This is the back half of a wall-hung power strip's housing, 915 long and 52 wide. It carries the power parts and must let some heat out. x runs from the inlet end, z from the back, y from mid-width.

- Front channel: its -y side (inner face y = -24.8) comes down to z = 27.5, with M3 screws at x = 147, 329.5, 512, 694.5, 877, z = 32. Its lip (outer face y = 24.6) has M3 threads at x = 35.5, 213.5, 290.5, 468.5, 701.5, 879.5, z = 102.
- Outlet blocks rest on the +y side at z = 107; a 147 mm controller at x = 585 needs it down to z = 103.
- End plates close the back at x = 100 and 903, up to z = 57 and 27.5.
- Six breakers in the +y side: x = 262, 378, 508, 624, 754, 870, z = 46; faces 26 x 14, M3 screws 18.5 either side.
- Three boards, 120 x 42, on the back at x = 320, 566, 812; fixings at ±40, ±17.
- Also on the back: a terminal block, M3 screws at x = 193, y = ±7; the end plates' feet, M3 screws at x = 107.5 and 895.5, y = ±12; M6 earth studs at (x, y) = (120, 7), (440, 0), (883, -7).
- More screws of 3 mm through the +y side: outlet blocks at x = 122, 377, 788, z = 103; the controller's bay at x = 531, 647, z = 80; end plates at x = 9.5, z = 70 and 82, and at x = 905.5, z = 47 and 82.
- Twelve feed wires run along the -y side and need tying.

IP20. Hands touch the edges. 4,000 a year.

The neighbours ask for a low -y side and a tall +y side. I fold 1.2 mm DC01 into a U with legs 38 and 107 mm high. The low leg leaves the inside open to the hand while the unit is wired, and the brake can reach both bends. The sheet is punched first and powder coated last. The earth studs are clinched in before the coat; their threads and the steel round them inside are masked, as coat there could cut the cover off from earth.

The low leg stands at y = -24.6, 0.2 mm inside the channel, and has five M3 collars at z = 32. The tall side has countersinks, so it stays flush. Breaker windows are 26.4 x 14.4 mm, 0.2 mm clear all round.

Heat leaves through 105 holes of 2 mm, low in the short leg where the channel does not cover them. No finger passes one. Four bridges, 14 x 3 mm and raised 2.5 mm inward, hold the ties for the feed wires without added parts. They lie behind the channel's side, so their openings are covered.

The rims and breaker windows are broken 0.3 mm.

CAD program (CadQuery, mm):

```python
"""Rear cover."""

import cadquery as cq

LENGTH, WIDTH, FACE_Z, RIM_Z = 915, 52, 110, 27.5
T, R, GAP = 1.2, 1.2, 0.2  # sheet, inner bend radius, play for the coat
BREAK = 0.3  # along the rims of channel and cover and round the breakers, where hands go
PLATE_T = 2  # the end plates take the cord's pull and knocks
NEST = WIDTH / 2 - T - GAP  # half width of what lies between the sides
STEP_X, STEP_Z = 98, 57
TAIL_X = 10
COVER_X, COVER_H = (STEP_X + PLATE_T + GAP, LENGTH - TAIL_X - PLATE_T - GAP), 38
LIP_SCREW = (89, 102)
COVER_SCREWS = [(147 + 182.5 * i, 32) for i in range(5)]
VENT_D, VENT_AT, VENT_PITCH, VENT_COUNT = 2, (160, 8), (8, 4), (21, 5)  # in the near side
ANCHORS, ANCHOR = [(x, COVER_SCREWS[0][1]) for x in (400, 465, 640, 730)], (14, 3, 2.5)  # bridges that the feeds are tied to
TAB_HOLE = 9.5
FOOT_Y = 12
STUD_D = 6
FOOT_STUD = (22, 7)
COVER_STUD = (440, 0)
INLET_TAPS, END_TAPS = (70, 82), (47, 82)  # heights of their screws in the far side
SINK_D = 5.2
CLEAR_D = 3.5
COLLAR_H = 1.1
GROUPS = [124.5, 379.5, 790.5]
PLAY = 0.2
BLOCK_SEAT, BLOCK_SCREW = 3, (2.5, 103)
CTRL_X = (GROUPS[1] + GROUPS[2]) / 2
CTRL_L = 147
CTRL_SEAT = 7
CTRL_PLAY = 0.55  # at each end of its seat, so that it still pulls out when hot
BAY_SCREWS = [(-54, 80), (62, 80)]
METERS = [320 + 246 * i for i in range(3)]
STANDOFF_D = 4.2
METER_POSTS = [(x, y) for x in (-40, 40) for y in (-17, 17)]
BREAKER_X = 58
BREAKER_Z = 46
BREAKER_SCREWS = (-18.5, 18.5)
BEZEL = (26, 14)
TERMINAL_X = 193
TERMINAL_Y = 7
UP = (True, True, False)

COVER_SECTION = [
    (-NEST, COVER_H),
    (-NEST, 0),
    (WIDTH / 2, 0),
    (WIDTH / 2, FACE_Z - BLOCK_SEAT),
    (WIDTH / 2 - T, FACE_Z - BLOCK_SEAT),
    (WIDTH / 2 - T, T),
    (T - NEST, T),
    (T - NEST, COVER_H),
]
BREAKERS = [x + end * BREAKER_X for x in METERS for end in (-1, 1)]
COVER_STUDS = [(STEP_X + FOOT_STUD[0], FOOT_STUD[1]), (LENGTH - TAIL_X - FOOT_STUD[0], -FOOT_STUD[1]), COVER_STUD]
STANDOFFS = [(x + dx, y) for x in METERS for dx, y in METER_POSTS]
BLOCK_FIX = [(x - BLOCK_SCREW[0], BLOCK_SCREW[1]) for x in GROUPS]
LIP_FIX = [(x + s * LIP_SCREW[0], LIP_SCREW[1]) for x in GROUPS for s in (-1, 1)]
BAY_FIX = [(CTRL_X + x, z) for x, z in BAY_SCREWS]
PLATE_FIX = [*[(TAB_HOLE, z) for z in INLET_TAPS], *[(LENGTH - TAB_HOLE, z) for z in END_TAPS]]
FOOT_FIX = [(x, s * FOOT_Y) for x in (STEP_X + TAB_HOLE, LENGTH - TAIL_X - TAB_HOLE) for s in (-1, 1)]
BREAKER_FIX = [(at + x, BREAKER_Z) for at in BREAKERS for x in BREAKER_SCREWS]
TERMINAL_FIX = [(TERMINAL_X, s * TERMINAL_Y) for s in (-1, 1)]
FAR_FIX = BLOCK_FIX + BAY_FIX + PLATE_FIX + LIP_FIX + BREAKER_FIX

# Workplanes on the sheet; the far side's local axes are (z, x)
near = cq.Workplane("XZ", origin=(0, -NEST, 0))
far = cq.Workplane("ZX", origin=(0, WIDTH / 2, 0))
floor = cq.Workplane("XY", origin=(0, 0, T))
underside = cq.Workplane(cq.Plane(origin=(0, 0, 0), xDir=(1, 0, 0), normal=(0, 0, -1)))


def rim(sheet):
    """The edges on both sides of a sheet's cut faces."""
    cuts = sheet.faces().filter(lambda face: 2 * face.Area() < T * face.outerWire().Length())
    return cuts.edges().filter(lambda edge: edge.Length() > 1.1 * T)


def bridge(length, width, high):
    """A strip of the sheet, cut along both sides and raised inward."""
    under = [(-length / 2, 0), (high - length / 2, high), (length / 2 - high, high), (length / 2, 0)]
    return (
        cq.Workplane("XY", origin=(0, -NEST, 0))
        .polyline([(x, y + T) for x, y in under] + under[::-1])
        .close()
        .extrude(width / 2, both=True)
    )


# Folded sheet
cover = cq.Workplane("YZ").polyline(COVER_SECTION).close().extrude(LENGTH)
cover = cover.edges("|X").edges(">>Z[1]").fillet(R)
cover = cover.edges("|X").edges("<Z").fillet(R + T)

# Outline, seat and breaker windows
tail = cq.Workplane("XY", origin=(LENGTH, 0, 0))
cover = (
    cover.cut(cq.Workplane("XY").box(2 * COVER_X[0], WIDTH, STEP_Z, centered=UP))
    .cut(tail.box(2 * (LENGTH - COVER_X[1]), WIDTH, RIM_Z, centered=UP))
    .cut(tail.box(2 * (LENGTH - COVER_X[1]), 2 * NEST, COVER_H, centered=UP))
    .cut(
        cq.Workplane("XY", origin=(CTRL_X, 0, FACE_Z - CTRL_SEAT))
        .box(CTRL_L + 2 * CTRL_PLAY, WIDTH, CTRL_SEAT, centered=UP)
    )
    .copyWorkplane(far)
    .pushPoints([(BREAKER_Z, x) for x in BREAKERS])
    .rect(BEZEL[1] + 2 * PLAY, BEZEL[0] + 2 * PLAY)
    .cutBlind(-T)
)
cover = rim(cover).chamfer(BREAK)

# Vents
cover = (
    cover.copyWorkplane(cq.Workplane("XZ", origin=(VENT_AT[0], -NEST, VENT_AT[1])))
    .rarray(*VENT_PITCH, *VENT_COUNT, center=False)
    .hole(VENT_D, T)
)

# Anchors
cover = cover.copyWorkplane(near).pushPoints(ANCHORS).rect(*ANCHOR[:2]).cutBlind(-T)
anchor = bridge(*ANCHOR)
for x, z in ANCHORS:
    cover = cover.union(anchor.translate((x, 0, z)))

# Holes for standoffs, studs and countersunk screws
cover = cover.copyWorkplane(floor).pushPoints(STANDOFFS).hole(STANDOFF_D, T)
cover = cover.copyWorkplane(floor).pushPoints(COVER_STUDS).hole(STUD_D, T)
cover = (
    cover.copyWorkplane(underside)
    .pushPoints(FOOT_FIX + TERMINAL_FIX)
    .cskHole(CLEAR_D, SINK_D, 90, T + 1)
)
cover = (
    cover.copyWorkplane(far)
    .pushPoints([(z, x) for x, z in FAR_FIX])
    .cskHole(CLEAR_D, SINK_D, 90, T + 1)
)

# Tapped collars
cover = cover.copyWorkplane(near).pushPoints(COVER_SCREWS).circle((3 + T) / 2).extrude(-(T + COLLAR_H))
cover = cover.copyWorkplane(near).pushPoints(COVER_SCREWS).hole(3, T + COLLAR_H)

result = cover
```
